Torque from a gear operator reaches the disc of a fire-main butterfly valve through this stem, 4,000 a year. Heights are from the pipe axis. The disc has a 14 mm square socket from 14 to 38 mm and an 18 mm round one from there to 43.5 mm. Bushes of 18 mm bore guide the stem from 49 to 99 mm. A fixed nut with an 18 mm reamed bore spans 106.5 to 136.5 mm, and the stem must seal in it; the hole just below the nut is 22.5 mm wide. The gear's 14 mm square socket runs from 140 to 161 mm, its flats in line with the disc's. The stem carries 70 N·m in service, 230 N·m if the disc jams, and 7.5 kN sideways from the disc. Water at up to 41.4 bar must not drive it out, even with the operator removed.

A jam sets the strength. The squares are 13.85 mm, for 0.15 mm of play in their sockets, and 230 N·m gives 230,000 / (0.208 × 13.85³) = 416 MPa of shear. Stainless 420, hardened to 47 HRC, yields in shear at about 720 MPa and stands in water.

The stem is turned from bar, 145 mm long, with both squares milled and the 17.94 mm journal ground after hardening. A collar 21.5 mm across and 4 mm thick sits 0.2 mm below the nut. Test pressure pushes with 254 mm² × 4.14 MPa = 1.05 kN, and the collar passes that to the nut.

Two grooves, 14.8 mm across at the bottom, hold 14.5 × 2 mm O-rings inside the nut's bore. The 1.6 mm gap squeezes each ring by a fifth. The play in the squares costs about 1.5 degrees of lost motion at each.

CAD program (FreeCAD, mm):

```python
"""Upper stem."""

from math import radians, tan

import FreeCAD as App
import Part
from FreeCAD import Vector

NECK_H = 130
CAP_RECESS = 3.5
CAP_L = 20
STEM_D, PLAY, SQUARE_PLAY, CENTRE_HOLE = 18, 0.06, 0.15, 4
SQUARE, STEM_PROUD = 14, 30  # square to ISO 5211
SQUARE_FROM = 38
SQUARE_TO = 14
SEAL_D, STEM_RINGS, STEM_GROOVE_D, RING_GROOVE_W = STEM_D - 0.2, (112, 119), 14.8, 2.8  # two O-rings 14.5 x 2 run in the sealing nut's bore
COLLAR_D, COLLAR_TOP, COLLAR_L = 21.5, NECK_H - CAP_RECESS - CAP_L - 0.2, 4
WORM_RISE = 30
GEAR_FOOT = -20


def turned(points):
    """A solid of revolution about z from (radius, z) corners."""
    corners = [Vector(x, 0, z) for x, z in points]
    profile = Part.Face(Part.makePolygon(corners + corners[:1]))
    return profile.revolve(Vector(0, 0, 0), Vector(0, 0, 1), 360)


def ring_groove(r, z, d, w=RING_GROOVE_W):
    return [(r, z - w / 2), (d / 2, z - w / 2), (d / 2, z + w / 2), (r, z + w / 2)]


STEM_FOOT, STEM_TOP = SQUARE_TO + 1, NECK_H + STEM_PROUD
SQUARE_TOP, SQUARE_FOOT = SQUARE_FROM + 0.5, NECK_H + WORM_RISE + GEAR_FOOT - 2  # where the two squares end

r, top, collar, low = (STEM_D - PLAY) / 2, SEAL_D / 2, COLLAR_D / 2, COLLAR_TOP - COLLAR_L
grooves = [corner for z in STEM_RINGS for corner in ring_groove(top, z, STEM_GROOVE_D)]
stem = turned([(0, STEM_FOOT + CENTRE_HOLE), (CENTRE_HOLE * tan(radians(30)), STEM_FOOT), (r - 1.5, STEM_FOOT), (r, STEM_FOOT + 1.5), (r, low), (collar, low),
               (collar, COLLAR_TOP), (top, COLLAR_TOP), *grooves, (top, STEM_TOP - 1.5), (top - 1.5, STEM_TOP), (0, STEM_TOP)])
side = SQUARE - SQUARE_PLAY
for z in (SQUARE_TOP - STEM_PROUD, SQUARE_FOOT):
    around = Part.makeCylinder(STEM_D, STEM_PROUD, Vector(0, 0, z))
    square = Part.makeBox(side, side, STEM_PROUD, Vector(-side / 2, -side / 2, z))
    stem = stem.cut(around.cut(square))

result = stem
Part.show(result)
```
